Please design the front cover of the sampler's lift tower. It hides belt and rods, and must come off a built machine for service.

Datum: midway between the lift rods at bench level, y back. The rods are 10 across at x ±14.5 and move vertically. Inside, frame and screw heads reach x ±28.2, y -17.5 and z 303, and a bush round the right rod, 13.5 across, rises to z 303.4. A guide block's top lies at z 302.2, with an M3 tapped hole at (0, -9). A tongue, 40 wide, enters from the front at z 65 to 71 with a flat cable on it. The rear shell begins at y 3.5; its rebate is 60.9 wide and ends at y 6. A metal apron, 57.4 wide, stands at y -20.3, holds the lower end back, and turns under you as a 1 mm floor at z 10. Stay behind y -27, for the base stands in front up to z 92, and below z 315, for the sampler's head hangs there at its lowest; the rods can lift it by 145. Acid splashes; 800 a year.

The cover has to leave upward, past a tongue that stays put, and that decides its shape. It is one ABS moulding, 63 wide and 296 high, with 2.2 mm walls and 0.6 degrees of draft toward the seam.

The tongue's slot is 46 wide, reaches z 75, and runs out at the bottom, so the cover can slide up clear of tongue and cable. The bottom is open, and the front wall is cut back 2.3 mm over a width of 58 for the apron's bend. In the top, the rod holes are 11.2 across and open toward the seam, so the cover then draws off forward. The head is raised first: that leaves 154 mm above the cover, and a lift of 85 brings its lower end over the base.

A lap 1 mm thick and 3 long slides in the shell's rebate with 0.15 each side. With the apron below, only one countersunk M3 screw is needed, in the top. Beside it two ribs stand on the guide block, so that tightening doesn't bow the roof.

CAD program (CadQuery, mm):

```python
"""Tower cover."""

from math import radians, tan
import cadquery as cq

Z_TRAVEL = 145
PIN_DRAFT = 0.5
X_AXIS_Z = 54
BUSH_FLANGE_T = 1
THIN_T = 1
CARRIAGE_TOP = 11
TONGUE_W = 40
TONGUE_T = 6
FLOAT_END_PLAY = 0.2
TOWER_W, TOWER_FRONT, TOWER_SEAM, TOWER_LOW, TOWER_TOP = 63, -20, 3, 10, 306
COVER_WALL, COVER_DRAFT, LAP_T, LAP_L, SEAM_GAP = 2.2, 0.6, 1, 3, 1
ROD_PITCH = 29
SEAT_D = 10
RODS = (-ROD_PITCH / 2, ROD_PITCH / 2)
GUIDE_H = 10
GUIDE_BRIDGE = -12
YOKE_Z = 62
YOKE_H = 12
RING_CORD = 2
GUIDES_Z = [YOKE_Z + YOKE_H + Z_TRAVEL + RING_CORD + BUSH_FLANGE_T + FLOAT_END_PLAY + k * 70 for k in (0, 1)]
COVER_SCREW_Y, COVER_RIB_X, COVER_RIB, COVER_SLOT_W = -9, 2.6, 1.4, TONGUE_W + 6  # the cover lifts off upward, after one screw in its top
APRON_W = 57.4
APRON_PLAY = 0.3
TONGUE_Z = X_AXIS_Z + CARRIAGE_TOP
CLEAR = {2.5: 2.9, 3: 3.4, 4: 4.5, 5: 5.5}
SUNK_HEAD = 6.72
HEAD_SUNK = 0.1


def slope(angle):
    return tan(radians(angle))


def tower_body(inset=0):
    """The outside of the front cover, or with an inset the room in it. The cover's room is open below."""
    start = TOWER_SEAM - SEAM_GAP / 2 + (LAP_L if inset else 0)
    depth = start - TOWER_FRONT - inset
    low, high = TOWER_LOW - inset, TOWER_TOP - inset
    return (
        cq.Workplane("XZ", origin=(0, start, (low + high) / 2))
        .rect(TOWER_W - 2 * inset, high - low)
        .extrude(depth, taper=COVER_DRAFT)
        .edges("not >Y")
        .fillet(0.6 if inset else 1.5)
    )


def rod_way(x):
    """Opening for a lift rod in the cover's top, flared toward the seam."""
    r = SEAT_D / 2 + 0.6
    return (
        cq.Workplane("XY", origin=(x, 0, TOWER_TOP + 1))
        .circle(r)
        .extrude(-COVER_WALL - 2)
        .polyline([(0.05 - r, -0.5), (r - 0.05, -0.5), (r + 0.5, 7), (-r - 0.5, 7)])
        .close()
        .extrude(-COVER_WALL - 2)
    )


def lap(step, start, above):
    """The lap at the seam: set in by a step at the sides and below, and running out at the top."""
    low, high = TOWER_LOW + step, TOWER_TOP + above
    return cq.Workplane("XY", origin=(0, start, low)).box(
        TOWER_W - 2 * step, LAP_L, high - low, centered=(True, False, False)
    )


COVER_SEAT, COVER_TOP = GUIDES_Z[1] + GUIDE_H, TOWER_TOP - (TOWER_SEAM - SEAM_GAP / 2 - COVER_SCREW_Y) * slope(COVER_DRAFT)


def cover_moulding():
    inside, slot_top, half = TOWER_FRONT + COVER_WALL, TONGUE_Z + TONGUE_T + 4, APRON_W / 2 + APRON_PLAY
    seat = COVER_SEAT - (GUIDE_BRIDGE - inside) * slope(PIN_DRAFT)
    cover = (
        tower_body()
        .union(lap(COVER_WALL - LAP_T, TOWER_SEAM - SEAM_GAP / 2, -0.3))
        .cut(tower_body(COVER_WALL))
    )
    for x in RODS:
        cover = cover.cut(rod_way(x))
    # the slot for the tongue and the flat cable runs out below, where the apron's bend passes under the wall
    slot = (
        cq.Workplane("XY", origin=(0, TOWER_FRONT, 0))
        .box(COVER_SLOT_W, COVER_WALL, slot_top, centered=(True, False, False))
        .edges("|Y")
        .fillet(1.5)
    )
    bend = cq.Workplane("XY", origin=(0, TOWER_FRONT, TOWER_LOW)).box(
        2 * half, COVER_WALL + 1, 2 * THIN_T + APRON_PLAY, centered=(True, False, False)
    )
    cover = cover.cut(slot).cut(bend)
    # two ribs beside the screw stand on the upper guide block
    for side in (-1, 1):
        rib = (
            cq.Workplane("ZX", origin=(side * COVER_RIB_X, inside, seat + 1))
            .rect(2, COVER_RIB)
            .extrude(COVER_SCREW_Y + SUNK_HEAD / 2 - inside, taper=PIN_DRAFT)
        )
        cover = cover.union(rib)
    return cover


# the countersink starts 0.2 above the sloping top
result = (
    cover_moulding()
    .copyWorkplane(cq.Workplane("XY", origin=(0, COVER_SCREW_Y, COVER_TOP + 0.2)))
    .cskHole(CLEAR[3], SUNK_HEAD + 2 * HEAD_SUNK + 0.4, 90, depth=COVER_WALL + 0.3)
)
```
